A servo hangs upright in a robot's pelvis, and its tail needs steadying from below. Five a year.

Datum: the servo's axis, at the height of its flat back, which faces down. Two M2 threads in the back lie 36 mm ahead, 8.5 mm to each side; the tail ends 39 mm ahead. A raised panel, 2 mm proud of the back, reaches 32 mm ahead.

The pelvis offers an upright plate, 22 mm wide, with its rear face 53 mm ahead. It ends 14 mm below the datum. It has two upright slots for M2 screws, 7 mm to each side and 10 mm down, because the servo finds its own height within 0.6 mm either way. Between them, 10.5 mm down, an armour screw's head (4.2 mm across, 1.8 mm high) sticks out rearward.

If the servo's other supports have play, its full 2.5 N m lands here: about 70 N sideways at the tail.

Two faces at right angles have to be joined, so this is an angle with one bend, from 2 mm 5052-H32 and 24 mm wide.

The shelf lies under the servo's tail, with 2.2 mm holes for its two threads. It stops 32.5 mm ahead of the axis, 0.5 mm short of the raised panel, so it sits flat.

The upright flange lies against the pelvis plate and is tapped M2 behind the slots. The screws go in from the front and are tightened last, wherever the servo has settled. The 70 N act 17 mm behind these screws, which are 14 mm apart: 70 × 17 / 14 = 85 N on each, small for five turns of M2. They also act 10 mm above the screws: 70 × 10 / 14 = 50 N along each slot, and with 35 N across it 61 N, which friction has to hold. Tightened to 0.2 N m, each screw clamps with about 500 N; less the pull of 85 N, and at a friction of 0.15, that holds 62 N. That is too little to trust: even with a torque driver the clamping varies by a quarter, and at 375 N it holds only (375 - 85) × 0.15 = 44 N, so at full torque the bracket may slip in the slots. The two tapped holes must become plain 2.2 mm holes, for M2x8 socket screws of class 8.8 with washers under their heads and nuts behind the flange. Tightened to 0.35 N m, each clamps with about 875 N, or 656 N at a quarter less, and holds (656 - 85) × 0.15 = 86 N.

A 5 mm notch, open at the bottom, goes round the armour screw's head and leaves room for the 0.6 mm of travel.

The part in CadQuery (millimetres):

```python
"""Pelvis bracket. Ahead is -y, and the servo's flat back, the brief's datum, lies at z = -12."""

import cadquery as cq

SHEET = 2  # brackets; the inside bend radius is one thickness
M2 = 2
M2_CLEAR = 2.2
PANEL_END, TAIL_HOLE = 32, 36


class Case:
    """A servo's catalogue sizes, about its output axis z, with its tail toward -y."""

    def __init__(self, face, tail_row):
        self.face = face  # the mounting faces, from the middle plane
        self.tail_row = tail_row  # two more in the tail

    @property
    def tail_holes(self):
        return [(-self.tail_row, -TAIL_HOLE), (self.tail_row, -TAIL_HOLE)]


LEG = Case(face=18, tail_row=8.5)  # 51 x 36 x 36
PIVOT_GAP = 3  # from the front of a hip's frame to the front face of the pelvis plate
HIP_FRONT = 19.5
THIGH_Y = -32.5
V_BACK = THIGH_Y - HIP_FRONT - PIVOT_GAP
GROIN_SCREW = (0, -22.5)  # below the servos, where a driver reaches it from behind
DECK = 36
DECK_NOSE = 11
DECK_FOOT = -26
WAIST_SPACER = 10
WAIST_SERVO_Z = DECK - SHEET - WAIST_SPACER - LEG.face
CHIN_SCREWS = [(-7, -22), (7, -22)]  # they hold the bracket under the waist servo
WAIST_FLOAT = 0.6  # up and down, in the slots of the chin screws


top, front = WAIST_SERVO_Z - LEG.face, V_BACK + SHEET
bracket = (
    cq.Workplane("YZ")
    .moveTo(-PANEL_END - 0.5, top)
    .lineTo(front + 2 * SHEET, top)
    .tangentArcPoint((front, top - 2 * SHEET), relative=False)
    .lineTo(front, DECK_FOOT)
    .lineTo(front + SHEET, DECK_FOOT)
    .lineTo(front + SHEET, top - 2 * SHEET)
    .tangentArcPoint((front + 2 * SHEET, top - SHEET), relative=False)
    .lineTo(-PANEL_END - 0.5, top - SHEET)
    .close()
    .extrude(DECK_NOSE + 1, both=True)
)

tail_holes = (
    cq.Workplane("XY", origin=(0, 0, top))
    .pushPoints(LEG.tail_holes)
    .circle(M2_CLEAR / 2)
    .extrude(-SHEET)
)
chin_holes = (
    cq.Workplane("XZ", origin=(0, front, 0))
    .pushPoints(CHIN_SCREWS)
    .circle(M2 / 2)
    .extrude(-SHEET)
)
notch = (  # for the head of the groin guard's screw
    cq.Workplane("XZ", origin=(0, front, 0))
    .pushPoints([(GROIN_SCREW[0], DECK_FOOT)])
    .slot2D(2 * (GROIN_SCREW[1] - DECK_FOOT + WAIST_FLOAT) + 5, 5, 90)
    .extrude(-SHEET)
)

result = bracket.cut(tail_holes).cut(chin_holes).cut(notch)
```
